A mower's blade motor hangs in a watertight holder that moves up and down to set the cutting height. Datum: spindle axis, blade plane z0, x to the tail, mm.

- Motor: ⌀57×63.5, face at z36, ⌀8 shaft downward; M4 threads on ⌀38 at 45°. Its ⌀5 lead leaves toward +y at z92, plug already fitted.
- Shaft seal: 8×16×4.
- Motor screws: M4 from below, each on a ⌀9×0.8 sealing washer.
- Cap: rests at z103; ⌀67.2 spigot with a 67×2 O-ring; screws on R41 at 0°, 120°, 240°.
- Lead grommet: rubber, 0.7 larger than its slot on each side; the cap holds it down, and the cap's O-ring runs across it.
- Blade shield below: seats at z24, screws on R29.5 every 90°.
- Guide rods: ⌀8 at (−54,±26). Fixed stops 72 apart must end a 40 travel; the lower is at z75 in the lowest position.
- Lift screw: ⌀18 at (−54,0), right-hand, lead 10, thread 2.5 deep, 30° flanks.
- Floor wiper: ⌀69.8 lip.
- Loads: 10 N weight, 0.34 N m.
- Rain, clippings. 30,000 a year.

Holder, slide and nut in one moulding keep the motor square to its rods. Glass-filled PA6 is stiff and stands the motor's warmth.

The cup is 70 mm across at its floor, so the wiper's lip touches it, with walls of about 2.4 mm. At the mouth it thickens to 75 mm round an O-ring seat of 70.4 mm, which squeezes the 2 mm cord by a fifth. A lead-in of 18° eases the ring past the edge.

Stops 72 mm apart less 40 mm of travel make the ears 32 mm long. The weight, 10 N at 54 mm, then loads their ends with 17 N between both rods. The ears are moulded small and drilled to 8.1 mm, since a drafted bore would rock.

The nut has only 300° of thread. With less than a full turn the mould's halves can shut on it and pull straight off, with no unscrewing core. The lead drops into a slot open to the mouth, so its plug need not pass a hole. The slot cuts through the O-ring's seat, so the grommet must fill it and carry the ring across.

The part in build123d (millimetres):

```python
"""Motor cup. Holds the blade motor; two ears slide on the guide rods, and the nut between them rides on the lift screw. The motor's lead drops into a slot."""

from math import atan2, cos, hypot, radians, sin, tan
from build123d import *

def mirrored(places):
    """Places (x, y, ...) on both sides of the mower."""
    return [(x, side * y, *rest) for x, y, *rest in places for side in (-1, 1)]


def around(radius, *angles):
    return [(radius * cos(radians(a)), radius * sin(radians(a))) for a in angles]


WALL, DRAFT = 3, 1
CORNER_R = 1.5
ROOT_R = 0.8
CLEAR = 4.3
SMALL_BOSS = 6.5
SMALL_PILOT = 2.3


def outline(corners, grow=0.0, z=0.0):
    """A closed outline through corners (x, y, radius) that run anticlockwise, grown outward by grow."""
    points, arcs = [Vector(x, y, z) for x, y, _ in corners], []
    for i, (point, (_, _, radius)) in enumerate(zip(points, corners)):
        a, b = (point - points[i - 1]).normalized(), (points[(i + 1) % len(points)] - point).normalized()
        turn = atan2(a.cross(b).Z, a.dot(b))
        corner = point + Vector(a.Y + b.Y, -a.X - b.X) * (grow / (1 + a.dot(b)))
        r = max(radius + (grow if turn > 0 else -grow), 0.4)
        leg = r * tan(abs(turn) / 2)
        arcs.append((corner - a * leg, corner + (b - a).normalized() * (r / cos(turn / 2) - r), corner + b * leg))
    return Wire([edge for before, arc in zip(arcs[-1:] + arcs, arcs) for edge in (Edge.make_line(before[2], arc[0]), Edge.make_three_point_arc(*arc))])


def oblong(x0, x1, half, radius, y=0.0):
    return [(x0, y - half, radius), (x1, y - half, radius), (x1, y + half, radius), (x0, y + half, radius)]


def tapered(corners, *levels, on=Plane.XY):
    """A drafted block: the outline at each level (z, grow)."""
    return Solid.make_loft([on.from_local_coords(outline(corners, grow, z)) for z, grow in levels], ruled=True)


def turned(profile, at=(0, 0, 0), axis=(0, 0, 1)):
    """A body of revolution from points (r, z)."""
    solid = Solid.revolve(Face(Wire.make_polygon([(r, 0, z) for r, z in profile])), 360, Axis.Z)
    return Plane(at, z_dir=axis).from_local_coords(solid)


def post(x, y, root, tip, d, draft=DRAFT):
    """A drafted boss or core along z that is d across at its tip."""
    return turned([(0, root), (d / 2 + abs(tip - root) * tan(radians(draft)), root), (d / 2, tip), (0, tip)], (x, y, 0))


def pin(x, y, z0, z1, d):
    return post(x, y, z0, z1, d, 0)


def rib(a, b, root, tip, width=1.6):
    """A drafted rib along z between two points (x, y)."""
    on = Plane((*a, 0), x_dir=(b[0] - a[0], b[1] - a[1], 0))
    return tapered(oblong(0, hypot(b[0] - a[0], b[1] - a[1]), width / 2, 0.5), (root, abs(tip - root) * tan(radians(0.6))), (tip, 0), on=on)


def crested(solid, radius=0.4, end=-1):
    """A rib or core with its top edges rounded, or with end = 0 its lowest."""
    return solid.fillet(radius, solid.faces().sort_by(Axis.Z)[end].edges())


def sharp_edges(part, inside=True):
    """The sharp inside edges of a part, or its sharp outside ones."""
    sides = {}
    for face in part.faces():
        for edge in face.edges():
            sides.setdefault(edge, []).append(face.normal_at(edge @ 0.5))
    return ShapeList(edge for edge, normals in sides.items() if normals[0].get_angle(normals[-1]) > 50 and (normals[0].cross(normals[-1]).dot(edge % 0.5) < 0) == inside)


SCREW_OFFSET = 54  # lift screw ahead of the spindle
RODS = mirrored([(-SCREW_OFFSET, 26)])  # from the spindle; in line with the lift screw, so that their friction cannot cock the slide
CUP_TOP, EAR_Z = 103, (75, 107)  # the cup's mouth and its guide ears, above the blades
SPINDLE_D = 8
MOTOR_SEAT_Z = 36
MOTOR_SCREWS = around(19, 45, 135, 225, 315)
CUP_D = 70
CUP_WALL = 2.4
SPINDLE_SEAL = (8, 16, 4)
LEAD_Z = 92
LEAD_SLOT = [(-5.5, -5.5, 3), (5.5, -5.5, 3), (5.9, 14, 1), (-5.9, 14, 1)]  # round the lead, and open to the cup's mouth
CUP_RIM, CAP_SPIGOT, CAP_SEAT, EAR_BORE = 75, 67.2, (1.6, 2.6), 8.1  # the O-ring's seat is so wide and deep; the ears are drilled
CAP_LEAD_IN, CAP_LEAD_ANGLE, CAP_LEAD_BLEND = 2, 18, 0.5  # eases the greased O-ring into its seat, ISO 3601-2
CAP_SEAT_R = CAP_SPIGOT / 2 + CAP_SEAT[0]
CAP_SEAT_Z = CUP_TOP - CAP_LEAD_IN - CAP_SEAT[1]
CAP_MOUTH_R = CAP_SEAT_R + CAP_LEAD_IN * tan(radians(CAP_LEAD_ANGLE))
CAP_SCREWS = around(41, 0, 120, 240)
SHIELD_SCREWS = around(29.5, 0, 90, 180, 270)
SHIELD_Z = 24
LEAD = 10
THREAD_D = 18
THREAD_DEPTH = 2.5
THREAD_PLAY = 0.3
THREAD_FLANK = 30
NUT_Z = 89
NUT_ARC = 300


def thread_turn(inner, outer, width, z, start=0.0, turns=1.0):
    """A right-handed trapezoid ridge that is width wide at the radius inner, and widens outward to outer."""
    wide = width / 2 + (outer - inner) * tan(radians(THREAD_FLANK))
    section = Face(Wire.make_polygon([(inner, 0, z - width / 2), (outer, 0, z - wide), (outer, 0, z + wide), (inner, 0, z + width / 2)]))
    return Solid.sweep(section, Wire([Edge.make_helix(LEAD, LEAD * turns, inner, (0, 0, z))]), is_frenet=True).rotate(Axis.Z, start)


LEAD_WAY = Vector(0, 1, 0)
CUP_LEAD = Plane((0, 0, LEAD_Z), x_dir=(-1, 0, 0), z_dir=LEAD_WAY)


def lead_slot(grow=0.0, end=CUP_RIM):
    return tapered(LEAD_SLOT, (CUP_D / 2 - 5, grow), (end, grow), on=CUP_LEAD)


floor, top, (low, high) = MOTOR_SEAT_Z - WALL, CUP_TOP, EAR_Z
root = THREAD_D / 2 - THREAD_DEPTH
ridge = thread_turn(root + THREAD_PLAY, THREAD_D / 2 + 1, LEAD / 2 - THREAD_DEPTH * tan(radians(THREAD_FLANK)) - THREAD_PLAY, (NUT_Z + top) / 2 - LEAD * NUT_ARC / 720, -NUT_ARC / 2, NUT_ARC / 360)
with BuildPart() as cup:
    add([post(0, 0, top, floor, CUP_D), post(0, 0, top, CAP_SEAT_Z - CUP_WALL, CUP_RIM), post(0, 0, floor + 1, floor - 3.5, SPINDLE_SEAL[1] + 5)])
    add([turned([(0, low), (6.6, low), (7, top), (6.9, high), (0, high)], (x, y, 0)) for x, y in RODS] + [post(-SCREW_OFFSET, 0, top, NUT_Z, THREAD_D + 6)] + [post(x, y, floor + 1, SHIELD_Z, SMALL_BOSS) for x, y in SHIELD_SCREWS])
    add([web for x, y in RODS for web in (rib((x * 0.58, y * 0.58), (x * 0.92, y * 0.92), top, low + 3, 2.6), rib((x, y * 0.4), (x, y * 0.8), top, NUT_Z + 1, 2.4))])
    add([rib((-33, y), (-SCREW_OFFSET + 7, y), top, NUT_Z + 1, 2.4) for y in (-7.5, 7.5)])
    fillet(sharp_edges(cup.part), ROOT_R)
    add([rib((x * 0.84, y * 0.84), (x * 0.96, y * 0.96), top, top - 9, 2.4) for x, y in CAP_SCREWS] + [post(x, y, top, top - 10, SMALL_BOSS) for x, y in CAP_SCREWS])
    add(crested(post(0, 0, top + 1, MOTOR_SEAT_Z, CUP_D - 2 * CUP_WALL), CORNER_R, 0), mode=Mode.SUBTRACT)
    add(turned([(0, CAP_SEAT_Z), (CAP_SEAT_R, CAP_SEAT_Z), (CAP_SEAT_R, top - CAP_LEAD_IN), (CAP_MOUTH_R, top), (0, top)]), mode=Mode.SUBTRACT)
    fillet([edge for edge in cup.edges(Select.LAST).filter_by(GeomType.CIRCLE) if CAP_SEAT_R - 0.01 < edge.radius < CAP_MOUTH_R + 0.01 and edge.arc_center.Z > CAP_SEAT_Z + 1], CAP_LEAD_BLEND)
    add([pin(0, 0, MOTOR_SEAT_Z - SPINDLE_SEAL[2], MOTOR_SEAT_Z + 1, SPINDLE_SEAL[1]), pin(0, 0, 20, MOTOR_SEAT_Z, SPINDLE_D + 2), *(pin(x, y, floor - 1, floor + 4, CLEAR) for x, y in MOTOR_SCREWS),
         *(post(x, y, SHIELD_Z - 1, floor, SMALL_PILOT - 0.1, 0.7) for x, y in SHIELD_SCREWS), *(post(x, y, top + 1, top - 8.5, SMALL_PILOT - 0.1, 0.7) for x, y in CAP_SCREWS)], mode=Mode.SUBTRACT)
    add([pin(x, y, low - 1, high + 1, EAR_BORE) for x, y in RODS], mode=Mode.SUBTRACT)
    r = THREAD_D / 2 + THREAD_PLAY
    add(turned([(0, NUT_Z - 1), (r + 0.1, NUT_Z - 1), (r, (NUT_Z + top) / 2), (r + 0.1, top + 1), (0, top + 1)]).cut(ridge).translate((-SCREW_OFFSET, 0, 0)), mode=Mode.SUBTRACT)
    add(lead_slot(), mode=Mode.SUBTRACT)

result = cup.part
```
